- 40 a year: the deck that closes a quadcopter's bonded box frame, outdoors. Datum: rotors' centre; x left, y aft, mm.
- 1 mm walls, 16 mm tabs: x±97 at y-390/-312/-190/-105/-45; x±80.5 at y-4/45.5/95; x±102 at y140/185/265; y318 at x±84.
- M3 spacers: (±97,313) (±97,160) (±94,-8) (±92,-130) (±92,-214) (±92,-437).
- Arms, 64 wide, run inward from (±625,-425), swept 15° forward, and (±505,425), 42° aft. M4 at 473.5/524 inward, ±26 across; 502, central. Each brings 51 N m at its outermost M4: 107 N of thrust, 473.5 away.
- Leg sockets (±75.7,-226.2), facing 21° forward, and (±60.8,123.6), 8° aft: M4 at -37/-28/-19. A landing pushes a rear foot up with 660 N, 262 outward of its socket: 173 N m.
- Hood: M3 (±97,125/210/290) (±45,97); M4 (0,325).
- Cover posts Ø7.1: (±78,-176/-32) (-87,-420/-288) (87,-410/-288) (±65,-7/77).
- Battery sockets 15x30 (±12,170), M3 at y149/191.
- Antennas Ø6.35 (-119,28) (97,-264); switch Ø12 (-84,-72).
- Access: boards, 100 square, (0,36); avionics (0,-128); nose wiring (0,-354); fuse (-62,175); battery liner 142.4x96.4 (0,259).

The frame is glued shut, so most later work inside it passes through this plate. It needs large openings and must still tie arms and legs together.

It is 2 mm 6061-T6 sheet, cut by laser, brushed and anodised. Nuts and cover posts are pressed in, because 2 mm of aluminium holds too few turns of thread.

Three hatches serve the nose wiring (152 x 120 mm), the avionics (132 x 132 mm) and the boards (112 x 102 mm, so that the 100 mm boards lift out). Their places leave solid bands where load comes in: 124 mm between the first two, across the front leg sockets, and 62 mm behind the boards' hatch, across the rear ones.

Two 44 x 54 mm openings flank the battery sockets. One gives access to the fuse, and both pass air. The battery opening is 143 x 97 mm, 0.3 mm clear of the liner on each side. A rounded tab, 20 mm wide, reaches past the tail edge for the hood's last screw.

CAD program (CadQuery, mm):

```python
"""Top plate."""

import math
import cadquery as cq

CLEAR = {3: 3.4, 4: 4.5, 5: 5.5, 6: 6.6}  # clearance holes
CLINCH_HOLE = {3: 4.2, 4: 5.4}
ARM_Z = 330
FRONT_X, REAR_X, MOTOR_Y = 625, 505, 425
FRONT_SWEEP, REAR_SWEEP = 15, 42
CLAMP_W = 64
CLAMP_H = 58
CLAMP_BOLT = 26
INNER_CLAMP = -524
CROSS_PIN = -502
ROOT_X = -402
ROOT_SCREW = -71.5
PLATE_T, WALL_T = 2, 1
FLOOR = ARM_Z - CLAMP_H / 2
WAIST_X, TAIL_X, TAIL_Y, NOSE_Y, WAIST_Y, WING_END, PLATE_R = 101, 106, 322, -445, (-10, -205), -448, 5
TAB_L, TAB_PLAY = 16, 0.5
SIDE_WALL_X, REAR_WALL_X, TAIL_WALL_Y = 97, 102, 318
WAIST_TABS = (-190, -105, -45)
REAR_TABS = (140, 185, 265)
NOSE_TABS = (-390, -312)
TAIL_TABS = (-84, 84)
SPLASH_X = 80
SPLASH_TABS = (-4, 45.5, 95)
SPACERS = [(s * x, y) for x, y in [(97, 313), (97, 160), (94, -8), (92, -130), (92, -214), (92, -437)] for s in (1, -1)]
DECK_HATCH = (132, 132)
DECK_Y = -104
NOSE_HATCH = (152, 120)
NOSE_COVER_Y = -354
COVER_POST_D = 7.1
BOARD_HATCH = (112, 102)
BOARD_COVER_Y = 35
BOARD_COVER_SCREWS = [(x, y) for x in (-65, 65) for y in (-42, 42)]
DECK_THUMBS = [(x, y) for x in (-78, 78) for y in (-72, 72)]
NOSE_THUMBS = [(-87, -66), (-87, 66), (87, -56), (87, 66)]  # the front left one stands back, so that the nose cover, which carries the compass, goes on one way only
STOP_AT = (-84, -72)
STOP_D = 12
GNSS_AT = [(-119, 28), (97, -264)]
SMA_HOLE = 6.5
FOOT_X, FRONT_FOOT_Y, REAR_FOOT_Y, FRONT_SPLAY, REAR_SPLAY = 320, -320, 160, 21, 8
LEG_LEAN = 44
KNEE_Z = 30
TOP_SCREWS = [(-37, 0), (-28, 0)]
LEG_BOLT = -19
LEG_REACH = (FLOOR - KNEE_Z) * math.tan(math.radians(LEG_LEAN))
HOOD_Y = (102, 312)
HOOD_WALL = 1.5
HOOD_LOCK = (0, 325)
LOCK_TAB = 20
HOOD_SCREWS = [(s * x, y) for x, y in [(97, 125), (97, 210), (97, 290), (45, 97)] for s in (1, -1)]
PACK_Y = 259
PACK_HATCH = (143, 97)
FUSE_AT = (-62, 175)
PLUG = (30, 15)
PLUG_AT = [(12, 170), (-12, 170)]
PLUG_SCREWS = (-21, 21)
PLUG_PLAY = 0.6


def sin(angle):
    return math.sin(math.radians(angle))


def cos(angle):
    return math.cos(math.radians(angle))


def turned(x, y, angle):
    return cq.Location((x, y, 0), (0, 0, 1), angle)


def plan(place, x=0, y=0):
    return tuple((place * cq.Location((x, y, 0))).toTuple()[0][:2])


def moved(points, x=0, y=0):
    return [(a + x, b + y) for a, b in points]


ARMS = [turned(FRONT_X, -MOTOR_Y, -FRONT_SWEEP), turned(-FRONT_X, -MOTOR_Y, 180 + FRONT_SWEEP),
        turned(-REAR_X, MOTOR_Y, 180 - REAR_SWEEP), turned(REAR_X, MOTOR_Y, REAR_SWEEP)]
LEGS = [turned(FOOT_X, FRONT_FOOT_Y, -FRONT_SPLAY), turned(-FOOT_X, FRONT_FOOT_Y, 180 + FRONT_SPLAY),
        turned(-FOOT_X, REAR_FOOT_Y, 180 - REAR_SPLAY), turned(FOOT_X, REAR_FOOT_Y, REAR_SPLAY)]
ARM_BOLTS = [(INNER_CLAMP, -CLAMP_BOLT), (INNER_CLAMP, CLAMP_BOLT), (CROSS_PIN, 0)]
ROOT_SCREWS = [plan(arm, ROOT_X + ROOT_SCREW, y) for arm in ARMS for y in (-CLAMP_BOLT, CLAMP_BOLT)]
DECK_SCREWS = ROOT_SCREWS + [plan(leg, x - LEG_REACH, y) for leg in LEGS for x, y in TOP_SCREWS]
LEG_BOLTS = [plan(leg, LEG_BOLT - LEG_REACH) for leg in LEGS]
THUMBS = moved(DECK_THUMBS, y=DECK_Y) + moved(NOSE_THUMBS, y=NOSE_COVER_Y)
PLUG_NUTS = [(x, y + k) for x, y in PLUG_AT for k in PLUG_SCREWS]
DECK_NUTS, COVER_POSTS = HOOD_SCREWS + PLUG_NUTS, THUMBS + moved(BOARD_COVER_SCREWS, y=BOARD_COVER_Y)


def outline():
    """Right half of the plate's outline, from tail to nose."""
    front, rear, side = ARMS[0], ARMS[3], CLAMP_W / 2
    rear_tip, front_tip = plan(rear, WING_END, side), plan(front, WING_END, -side)
    return [(TAIL_X, TAIL_Y), (TAIL_X, rear_tip[1] - (rear_tip[0] - TAIL_X) * sin(REAR_SWEEP) / cos(REAR_SWEEP)), rear_tip, plan(rear, WING_END, -side),
            (WAIST_X, WAIST_Y[0]), (WAIST_X, WAIST_Y[1]), plan(front, WING_END, side), front_tip,
            (WAIST_X, front_tip[1] + (front_tip[0] - WAIST_X) * sin(FRONT_SWEEP) / cos(FRONT_SWEEP)), (WAIST_X, NOSE_Y)]


def lock_tab():
    """From the hood's back to round its thumb screw, on hood and deck alike."""
    length = HOOD_LOCK[1] - HOOD_Y[1] + HOOD_WALL
    return (
        cq.Workplane("XY")
        .moveTo(*HOOD_LOCK).circle(LOCK_TAB / 2).extrude(PLATE_T)
        .moveTo(HOOD_LOCK[0], HOOD_LOCK[1] - length / 2).rect(LOCK_TAB, length).extrude(PLATE_T)
    )


def windows(points, width, height, radius):
    return cq.Workplane("XY").pushPoints(points).rect(width, height).extrude(PLATE_T).edges("|Z").fillet(radius)


half = outline()
plate = (
    cq.Workplane("XY")
    .polyline([(-x, y) for x, y in half] + half[::-1]).close()
    .extrude(PLATE_T)
    .edges("|Z").fillet(PLATE_R)
    .union(lock_tab())
)

# slots for the walls' tabs
sides = [(SIDE_WALL_X, WAIST_TABS + NOSE_TABS), (SPLASH_X + WALL_T / 2, SPLASH_TABS), (REAR_WALL_X, REAR_TABS)]
plate = (
    plate
    .pushPoints([(s * x, y) for x, tabs in sides for y in tabs for s in (1, -1)])
    .rect(WALL_T + TAB_PLAY, TAB_L + TAB_PLAY).cutBlind(PLATE_T)
    .pushPoints([(x, TAIL_WALL_Y) for x in TAIL_TABS])
    .rect(TAB_L + TAB_PLAY, WALL_T + TAB_PLAY).cutBlind(PLATE_T)
)

for size, y in [(DECK_HATCH, DECK_Y), (NOSE_HATCH, NOSE_COVER_Y), (BOARD_HATCH, BOARD_COVER_Y), (PACK_HATCH, PACK_Y)]:
    plate = plate.cut(windows([(0, y)], *size, 5))
plate = plate.cut(windows([FUSE_AT, (-FUSE_AT[0], FUSE_AT[1])], 44, 54, 10))  # the way to the fuse, and for air
plate = plate.cut(windows(PLUG_AT, PLUG[1] + PLUG_PLAY, PLUG[0] + PLUG_PLAY, 1))

for points, diameter in [
    (SPACERS, CLEAR[3]),
    (DECK_SCREWS + LEG_BOLTS + [plan(arm, x, y) for arm in ARMS for x, y in ARM_BOLTS], CLEAR[4]),
    ([HOOD_LOCK], CLINCH_HOLE[4]),
    (DECK_NUTS, CLINCH_HOLE[3]),
    (COVER_POSTS, COVER_POST_D),
    (GNSS_AT, SMA_HOLE),
    ([STOP_AT], STOP_D + 0.3),
]:
    plate = plate.pushPoints(points).circle(diameter / 2).cutBlind(PLATE_T)

result = plate
```
